We need the flat after half of a planing boat's bottom, one plate a side and 20 a year. Measured from the keel line at the transom, it rises outboard at 20° to a chine 915 mm out. It meets the next plate ahead on a straight seam that starts 2,970 mm forward at the keel and ends 2,329 mm forward at the chine. A waterjet draws through it: the waterway is 200 mm wide, starts 240 mm ahead of the transom, and is centred 499 mm from the keel along the slope. Lengthwise members are welded to the inside, and leave strips up to about 350 mm wide unsupported. The plate lives in salt water and takes slamming of 50 kPa.

Slamming on a strip welded along both edges sets the gauge. At 6 mm the edge stress is 0.05 × 350² / (2 × 6²) = 85 MPa. A 5 mm plate would see 122 MPa, about all that welded 5083 has. The peak lies right at the welds, so I choose 5083, which keeps more strength there than 5052 and stands up to seawater.

The surface is flat, so the plate is only laser-cut, with no rolling. The waterway is a plain notch, 200 mm wide and 240 mm deep, open to the transom edge. The channel's walls can then be welded along its sides, and no narrow bridge of plate is left behind the opening. The slanted forward edge follows the line where the bottom begins to curve, so all the rolling stays in the next plate. The outside is painted with antifouling.

CAD program (CadQuery, mm):

```python
"""Aft bottom: the starboard plate, laid flat.

x runs aft, with the transom edge at x = 6170. The keel edge lies on y = 0 and the chine at y = -974. The inside face is on z = 0, and z points out of the hull.
"""

import math
import cadquery as cq

HALF_BEAM = 1180
KNUCKLE_Z = 780
DEADRISE, KEEL_START = 20, 3200
TRANSOM_X = 6170
FLARE = 0.6
RISE = math.tan(math.radians(DEADRISE))
BOTTOM_RULING = (0.7, 1, RISE)
THICK = 6
KEEL_Z = THICK * math.cos(math.radians(DEADRISE))  # inside the bottom plating
JET_Y, JET_HEIGHT = 420, 144
BORE = 200
RAMP_L = 240

# the chine, where the flared side meets the bottom
CHINE_Y = (HALF_BEAM - FLARE * (KNUCKLE_Z - KEEL_Z)) / (1 - FLARE * RISE)
CHINE_START = KEEL_START + BOTTOM_RULING[0] * CHINE_Y

# widths across the plate, measured along the deadrise
PLATE_WIDTH = CHINE_Y / math.cos(math.radians(DEADRISE))
INTAKE_Y = JET_Y / math.cos(math.radians(DEADRISE)) + JET_HEIGHT * RISE

plate = (
    cq.Workplane("XY")
    .polyline([
        (KEEL_START, 0),
        (CHINE_START, -PLATE_WIDTH),
        (TRANSOM_X, -PLATE_WIDTH),
        (TRANSOM_X, 0),
    ])
    .close()
    .extrude(THICK)
)

# intake
intake = cq.Workplane("XY").box(2 * RAMP_L, BORE, 4 * THICK).translate((TRANSOM_X, -INTAKE_Y, 0))

result = plate.cut(intake)
```
